- The hub carries a centrifuge's rotor plate on the drive spindle. Users lift plate and hub off together, by hand.
- Datum: the plate's underside; depths in mm below it.
- Plate: 4.76 thick, bore 18, with three countersunk M3 x 10 screws at radius 13.5. On top lies a loose collar, 35 across, pressed down by an M10 nut with about 1,750 N. That force must clamp the plate.
- Spindle: a cone of 45° included angle, 13.2 across at depth 4.7 and 24 at 17.7; below that a barrel of 24, above it the M10 stud.
- Drive: a pin 4 across and 32 long crosses the barrel at depth 22.7 and passes on 0.6 N·m.
- If the hub is put down on top of the pin, it must stand high enough to hide the 9 mm of thread above the collar.
- The motor's fixed boss ends at depth 35.2.
- Wiped with 70% ethanol; 3,500 rpm; 3,000 a year.

The cone centres this hub, and the pin makes sure that it turns; the rest of the bore keeps clear. It is turned from 6061-T6. The loads allow aluminium: at about 14 mm radius each pin end pushes with 0.6 / (2 × 0.014) ≈ 21 N.

- The 45° seat matches the spindle. Below it the bore is 24.4 mm, 0.2 mm clear of the barrel all round.
- The drive slot is 4.5 mm wide and ends 1.1 mm above the pin, so the hub settles on the cone and not on the pin. Lead-ins of 1.5 mm help it find the pin.
- The skirt reaches 32.6 mm below the plate. Stood on the pin, the hub is 11.9 mm too high, which hides the 9 mm of thread. In place, it clears the motor's boss by 2.6 mm.
- A 17.97 mm spigot centres the plate. It stops 0.5 mm below the plate's top, so the collar bears on the plate.
- Three M3 threads, 7 mm deep, take the plate's screws.

CAD program (build123d, mm):

```python
"""Hub. z = 0 is the skirt's lower end, and z points up; the plate's underside lies at z = 32.6."""

from math import cos, radians, sin, tan
from build123d import *

FOOT_H = 27
BASE_T = 2.66
BASE_Z0 = FOOT_H
BASE_Z1 = BASE_Z0 + BASE_T
MOUNT_H = 15
CRADLE_T = 4.76
CRADLE_Z0 = BASE_Z1 + MOUNT_H
MOTOR_H = 68
SHAFT_L = 22
MOTOR_Z0 = CRADLE_Z0 + CRADLE_T
MOTOR_Z1 = MOTOR_Z0 + MOTOR_H
SHAFT_Z1 = MOTOR_Z1 + SHAFT_L
CONE_D = 24
CONE_BARREL = 16
SEAT_ANGLE = 45
CONE_BORE_L = 15.5
CONE_Z0, TAPER = SHAFT_Z1 - CONE_BORE_L, 2 * tan(radians(SEAT_ANGLE / 2))
ROTOR_T = 4.76
ROTOR_Z = 160
COLLAR_D = 35
SPIGOT_D = 18
SLIP = 0.03
HUB_Z0 = 125
HUB_SKIRT_D = CONE_D + 0.4
HUB_BORE = 12.5
HUB_SLOT = (4.5, 13)
SLOT_LEAD = 1.5
HUB_SCREW_R = 13.5
HUB_THREAD = 7
HUB_L = ROTOR_Z - ROTOR_T / 2 - HUB_Z0
DOWN = (Align.CENTER, Align.CENTER, Align.MAX)


def polar(r, angle):
    return r * cos(radians(angle)), r * sin(radians(angle))


def circle_of(r, count, start=0):
    return [polar(r, start + k * 360 / count) for k in range(count)]


HUB_SCREWS = circle_of(HUB_SCREW_R, 3, 90)


def turned(*outline):
    """A body of revolution about z, from (radius, height) corners."""
    with BuildPart(mode=Mode.PRIVATE) as body:
        with BuildSketch(Plane.XZ):
            Polygon(*outline, align=None)
        revolve(axis=Axis.Z)
    return body.part


HUB_BORE_LINE = [(HUB_SKIRT_D / 2, 0), *((d / 2, CONE_Z0 + CONE_BARREL + (CONE_D - d) / TAPER - HUB_Z0) for d in (HUB_SKIRT_D, HUB_BORE))]
HUB_TOP = HUB_L + ROTOR_T - 0.5

spigot = (SPIGOT_D - SLIP) / 2
with BuildPart() as hub:
    add(turned(*HUB_BORE_LINE, (HUB_BORE / 2, HUB_TOP), (spigot - 0.3, HUB_TOP), (spigot, HUB_TOP - 0.6), (spigot, HUB_L), (COLLAR_D / 2, HUB_L), (COLLAR_D / 2, 0)))
    with BuildSketch(Plane.YZ):  # takes the drive pin
        Rectangle(*HUB_SLOT, align=(Align.CENTER, Align.MIN))
        Trapezoid(HUB_SLOT[0] + 2 * SLOT_LEAD, SLOT_LEAD, 45, align=(Align.CENTER, Align.MIN))
    extrude(amount=COLLAR_D, both=True, mode=Mode.SUBTRACT)
    with Locations(*((x, y, HUB_L) for x, y in HUB_SCREWS)):
        Cylinder(3 / 2, HUB_THREAD, align=DOWN, mode=Mode.SUBTRACT)
        Cylinder(2.5 / 2, HUB_THREAD + 2, align=DOWN, mode=Mode.SUBTRACT)

result = hub.part
```
